A servo's underside needs a lid that also keeps its circuit board in place. Take the lowest face as zero, x from the case's middle, in mm.

The metal case above starts at 2.8. It is 40.1×20 outside, with a rebate of 38.7×18.6, 1 deep, in its lower end. Four 1.7 screws at ±17.55, ±7.5 clamp the whole case from below. Their heads are 3.4 across and 1 high, bear at height 1, and may not stand out. The board's underside is at 3.0, from x -1.6 to 15.45, 16.4 wide. Two foam pads, 7×3 and 2.7 thick when free, push it up from your floor at x 8.5, y ±6.6. A plug under the board reaches down to 1.35, and motor tags at x -10 to 1.5. The motor itself, 16 across round x -10, ends at 3.2. The lead leaves through a rubber grommet, in a notch 6 wide in the metal case's +x end; the notch is open below, and your lid closes it. The grommet's inner flange, 7.6 wide, lies at x 17.15 to 18.15. The board must not slide toward the motor. Quantity is 20,000 a year.

Lip, screw columns and board stops all point up, so a plain two-part mould makes this lid in PA6-GF30 with nothing left to machine. The lip, columns, stops and screw holes have 0.5° of draft, about 0.02 mm a side at most: with straight walls they would drag on the mould as the lid comes off.

The floor is 1.1 mm thick. That leaves 0.25 mm under the plug and 0.4 mm under the motor's tags, and squeezes the foam from 2.7 to 1.9 mm, enough to keep the board pressed up. At the corners the foot stands back by the height of a screw head, so the heads end flush with the underside.

A lip 0.8 mm high and 0.8 mm thick at its root enters the metal case with 0.1 mm a side. It is cut away over 8.2 mm at the lead's end, where the grommet's 6 mm neck crosses it; the 7.6 mm flange lies 0.3 mm inside the lip. Two small stops rise 0.2 mm from the board's edge and keep it off the motor.

The part in CadQuery (millimetres):

```python
"""Bottom cover."""

import math

import cadquery as cq

CASE_L, CASE_W, CASE_R = 40.3, 20.2, 1.3
BOTTOM_H = 2.8
DRAFT, LEAST_DRAFT = 1, 0.5
LEAD_IN, SEAM = 0.3, 0.15
SCREW_INSET = 2.6
SCREW_HOLE_D = 2
SCREW_X, SCREW_Y = CASE_L / 2 - SCREW_INSET, CASE_W / 2 - SCREW_INSET
LIP_T, LIP_H, LIP_PLAY, LIP_R = 0.8, 0.8, 0.1, 1.1
EDGE_R = 0.3
COLUMN_R = 1.9
MIDDLE_INSET = 0.1
RIM_T = 0.7
LIP_INSET = MIDDLE_INSET + RIM_T + LIP_PLAY
BASE_T, FOOT_H, FOOT_INSET, FOOT_DRAFT, CORNER_RECESS_R = 1.1, 1, 0.3, 10, 2.4
BOARD_STOP_T, BOARD_STOP_Y, BOARD_PLAY = 0.8, 7, 0.2
BOARD_X0 = -1.6
FLANGE_W = 7.6


def level(z):
    """A sketch plane at height z that faces up."""
    return cq.Workplane("XY", origin=(0, 0, z))


def corner_blocks(z, corner_r):
    side = 2 * SCREW_INSET
    return level(z).rarray(CASE_L, CASE_W, 2, 2).rect(side, side).offset2D(corner_r)


def case_outline(z, inset, radius):
    """The case's outline drawn in by inset."""
    edge = inset + radius
    return level(z).rect(CASE_L - 2 * edge, CASE_W - 2 * edge).offset2D(radius)


def cornered_block(z, inset, radius, corner_r, height, draft):
    """The case's outline extruded with draft; corner_r leaves out a block round each case screw."""
    corners = corner_blocks(z, corner_r).extrude(height, taper=-draft)
    return case_outline(z, inset, radius).extrude(height, taper=draft).cut(corners)


def moulded_room(z, inset, radius, corner_r, depth, draft):
    """A room from height z down, its floor rounded into its walls, with a block left standing round each case screw."""
    corners = corner_blocks(z, corner_r).extrude(-depth, taper=-draft)
    return (
        case_outline(z, inset, radius)
        .extrude(-depth, taper=draft)
        .faces("<Z")
        .edges()
        .fillet(EDGE_R)
        .cut(corners)
    )


inner_inset, top = LIP_INSET + LIP_T, BOTTOM_H + LIP_H
cover = (
    case_outline(BOTTOM_H, 0, CASE_R)
    .extrude(-(BOTTOM_H - FOOT_H), taper=DRAFT)
    .faces(">Z")
    .edges()
    .chamfer(SEAM)
)
# The foot stands back at the corners, to sink the screw heads
cover = cover.union(cornered_block(FOOT_H, FOOT_INSET, CASE_R, CORNER_RECESS_R, -FOOT_H, FOOT_DRAFT))

# Lip, room, screw columns, a gap for the grommet and two stops for the board, all drafted upward
cover = (
    cover.union(case_outline(BOTTOM_H, LIP_INSET, LIP_R).extrude(LIP_H, taper=LEAST_DRAFT))
    .faces(">Z")
    .edges()
    .chamfer(SEAM)
)
shelf_z = FOOT_H + BASE_T
cover = cover.cut(cornered_block(shelf_z, inner_inset, LIP_R, COLUMN_R, top - shelf_z, -LEAST_DRAFT))
cover = cover.cut(moulded_room(shelf_z, inner_inset, LIP_R, CORNER_RECESS_R + BASE_T, FOOT_H, DRAFT))
screw_holes = (
    level(0)
    .rarray(2 * SCREW_X, 2 * SCREW_Y, 2, 2)
    .circle(SCREW_HOLE_D / 2)
    .extrude(top, taper=-LEAST_DRAFT)
)
cover = cover.cut(screw_holes)
grommet_gap = (
    level(BOTTOM_H)
    .center(CASE_L / 2, 0)
    .rect(2 * SCREW_INSET, FLANGE_W + 2 * LEAD_IN)
    .extrude(LIP_H, taper=-LEAST_DRAFT)
)
cover = cover.cut(grommet_gap)

# The stops run into the lip, so that their draft leaves no gap there
stop_l = CASE_W / 2 - LIP_INSET - LIP_T / 2 - BOARD_STOP_Y
stop_h = top - BASE_T
stop_spread = 2 * stop_h * math.tan(math.radians(LEAST_DRAFT))  # wider at the foot than at the top
stop_x, stop_y = BOARD_X0 - BOARD_PLAY - BOARD_STOP_T / 2, BOARD_STOP_Y + stop_l / 2
stops = (
    level(BASE_T)
    .pushPoints([(stop_x, -stop_y), (stop_x, stop_y)])
    .rect(BOARD_STOP_T + stop_spread, stop_l + stop_spread)
    .extrude(stop_h, taper=LEAST_DRAFT)
)
cover = cover.union(stops)

result = cover
```
